Two of a small drone's four rotors turn anticlockwise seen from above, and this is the propeller for them, 200,000 a year. It goes on a plain motor shaft, 1.0 mm in diameter, that stands 5.5 mm out of the motor's front face; the fixed housing round the shaft reaches 0.7 mm above that face. It should lift 32 g at about 24,000 rpm for no more than 1.8 mN m, stay within 34 mm of the axis and 11 mm above the motor's face, survive hitting walls and furniture, and go on and come off without a tool or glue.

Torque limits the size: for a given thrust it grows with the radius, so I stop at 27.25 mm and use three broad blades. The chord is widest, 8.6 mm, at a radius of 10.5 mm. The pitch falls from 25 degrees near the hub to 15 near the tip, because the tip moves faster.

PP bends on impact and springs back, and it is light. A blade weighs about 0.11 g. At 24,000 rpm it pulls on its root with some 10 N, over about 3 mm² beside the hub, or 3 MPa. Blades are 0.9 mm thick near the hub and 0.72 towards the tip, with edges of 0.4 that the mould can fill, and fillets of 0.5 where they join the hub.

The hub is 4.3 mm in diameter. Its bore is 1.06 mm with three flats on 0.9, which crush on the shaft and hold by friction. The shaft enters 4.3 mm and stops on a shoulder, which leaves 0.5 mm between the hub and the fixed housing.

The model, in CadQuery:

```python
"""Propeller CCW."""

import math
import cadquery as cq

MOTOR_Z = 28.8  # the can's front face
SHAFT_D, SHAFT_OUT = 1, 5.5
PROP_R, HUB_D, HUB_BOTTOM, HUB_TOP, HUB_BORE = 27.25, 4.3, 30, 35.8, SHAFT_D + 0.06
HUB_FLATS = SHAFT_D - 0.1  # three flats in the bore crush on the shaft
HUB_STOP, HUB_VENT = MOTOR_Z + SHAFT_OUT, 0.7  # the shaft's tip stops on a shoulder
BLADE = [(1.2, 2.7, 34, 1.1, 33.9), (4.5, 5.7, 25, 1, 33.9), (7.5, 7.7, 20, 0.95, 33.9), (10.5, 8.6, 18, 0.9, 33.9),
         (14, 8.2, 17, 0.85, 34), (19, 7.3, 16, 0.8, 34.1), (24, 6.3, 15, 0.75, 34.2), (28.5, 5.4, 14, 0.75, 34.2)]
BLADE_EDGE, BLADE_CAMBER, BLADE_BLEND = 0.4, 0.035, 0.5


def blade_ends(chord, pitch, height):
    """Trailing edge, middle and leading edge of a section as (y, z)."""
    angle = math.radians(pitch)
    half = cq.Vector(chord / 2 * math.cos(angle), chord / 2 * math.sin(angle))
    middle = cq.Vector(0, height)
    return middle - half, middle, middle + half


def blade():
    sections = []
    for radius, chord, pitch, thickness, height in BLADE:
        tail, middle, nose = blade_ends(chord, pitch, height)
        edge, camber, belly = cq.Vector(0, BLADE_EDGE / 2), cq.Vector(0, 2 * BLADE_CAMBER * chord), cq.Vector(0, thickness - BLADE_EDGE)
        lower_tail = tail - edge
        section = (
            cq.Workplane("YZ", origin=(radius, 0, 0))
            .bezier([nose + edge, middle + edge + camber + belly, tail + edge])
            .lineTo(lower_tail.x, lower_tail.y)
            .bezier([lower_tail, middle - edge + camber - belly, nose - edge])
            .close()
        )
        sections.append(section.val())
    tip = [(0, -7), (19, -7), (PROP_R - 1.2, -2.3), (PROP_R + 0.1, 2.3), (PROP_R - 5, 7), (0, 7)]
    outline = (
        cq.Workplane("XY", origin=(0, 0, HUB_BOTTOM))
        .polyline(tip).close().extrude(8)
        .edges(cq.selectors.NearestToPointSelector((*tip[2], HUB_BOTTOM + 4))).fillet(3)
        .edges(cq.selectors.NearestToPointSelector((*tip[3], HUB_BOTTOM + 4))).fillet(1)
    )
    return cq.Workplane(obj=cq.Solid.makeLoft(sections)).intersect(outline)


def make_propeller_ccw():
    hub_plane = cq.Workplane("XY", origin=(0, 0, HUB_BOTTOM))
    propeller = hub_plane.cylinder(HUB_TOP - HUB_BOTTOM, HUB_D / 2, centered=(True, True, False))
    one_blade = blade()
    for angle in (0, 120, 240):
        propeller = propeller.union(one_blade.rotate((0, 0, 0), (0, 0, 1), angle))

    # blade roots, without the short edges at the nose and tail
    roots = cq.selectors.BoxSelector(
        (-HUB_D, -HUB_D, HUB_BOTTOM + 0.1), (HUB_D, HUB_D, HUB_TOP - 0.1), boundingbox=True
    )
    propeller = propeller.edges(roots).filter(lambda edge: edge.Length() > 2 * BLADE_EDGE).fillet(BLADE_BLEND)
    propeller = propeller.faces(">Z").edges().fillet(0.25)

    bore, vent = HUB_BORE / 2, HUB_VENT / 2
    depth = HUB_STOP - HUB_BOTTOM
    shaft = hub_plane.circle(bore).extrude(depth).intersect(
        cq.Workplane("XY", origin=(0, 0, HUB_BOTTOM)).polygon(3, 2 * HUB_FLATS).extrude(depth)
    )
    core = (
        cq.Workplane("XZ")
        .polyline([(0, HUB_BOTTOM), (bore + 0.3, HUB_BOTTOM), (vent, HUB_BOTTOM + 0.6), (vent, HUB_STOP + 0.6), (bore, HUB_STOP + 0.8),
                   (bore, HUB_TOP), (0, HUB_TOP)])
        .close()
        .revolve(360, (0, 0, 0), (0, 1, 0))
    )
    return propeller.cut(shaft).cut(core)


result = make_propeller_ccw()
```
